For speed control up to 2,800 rpm, and to tell when a rotor has stopped, a slotted optical sensor reads this wheel at the rear of a motor. The wheel sits on a 39 mm hub round a 25 mm shaft and is held by three M3 screws 16 mm from the axis, at 0 and 90 degrees to either side; the sensor's light crosses 36 from the axis, its gap is 4 wide, and the gap's root lies 43 from the axis. The space is dry and warm, and 300 wheels are needed a year.

Thirty slots give 30 × 2,800 / 60 = 1,400 pulses a second at top speed and one every 12 degrees at a crawl.

Stainless 304 sheet, 1 mm thick, is opaque and stiff, and leaves 1.5 mm each side in the sensor's gap. The disc is 82 across, so its rim stays 2 mm off the gap's root. Each slot is 3 wide and 6 long, centred on the light; at least 3.9 mm of metal stands between neighbours, and a 2 mm rim closes them outside, so no teeth can bend.

The 25.4 bore clears the shaft, and three 3.4 holes match the hub. Everything is cut by laser in one go, then tumbled.

The model, in FreeCAD:

```python
"""Tachometer disc."""

import math
import FreeCAD as App
import Part
from FreeCAD import Vector


def polar(r, angle):
    return r * math.cos(math.radians(angle)), r * math.sin(math.radians(angle))


def row(count, pitch, middle=0):
    return [middle + (k - (count - 1) / 2) * pitch for k in range(count)]


CLEAR = {3: 3.4, 4: 4.5, 5: 5.5, 6: 6.6, 8: 9, 10: 11}  # clearance holes
REAR_BEARING = (25, 32, 47, 12)
DISC_D, DISC_SLOTS, DISC_SCREWS = 82, 30, [polar(16, a) for a in row(3, 90)]  # as the hub's M3 threads

wheel = Part.makeCylinder(DISC_D / 2, 1)
bore = Part.makeCylinder(REAR_BEARING[0] / 2 + 0.2, 1)

slot = Part.makeBox(6, 3, 1, Vector(DISC_D / 2 - 5 - 6 / 2, -3 / 2, 0))
slots = [slot.rotated(Vector(0, 0, 0), Vector(0, 0, 1), k * 360 / DISC_SLOTS) for k in range(DISC_SLOTS)]

screws = [Part.makeCylinder(CLEAR[3] / 2, 1, Vector(x, y, 0)) for x, y in DISC_SCREWS]

result = wheel.cut([bore] + slots + screws)
Part.show(result)
```
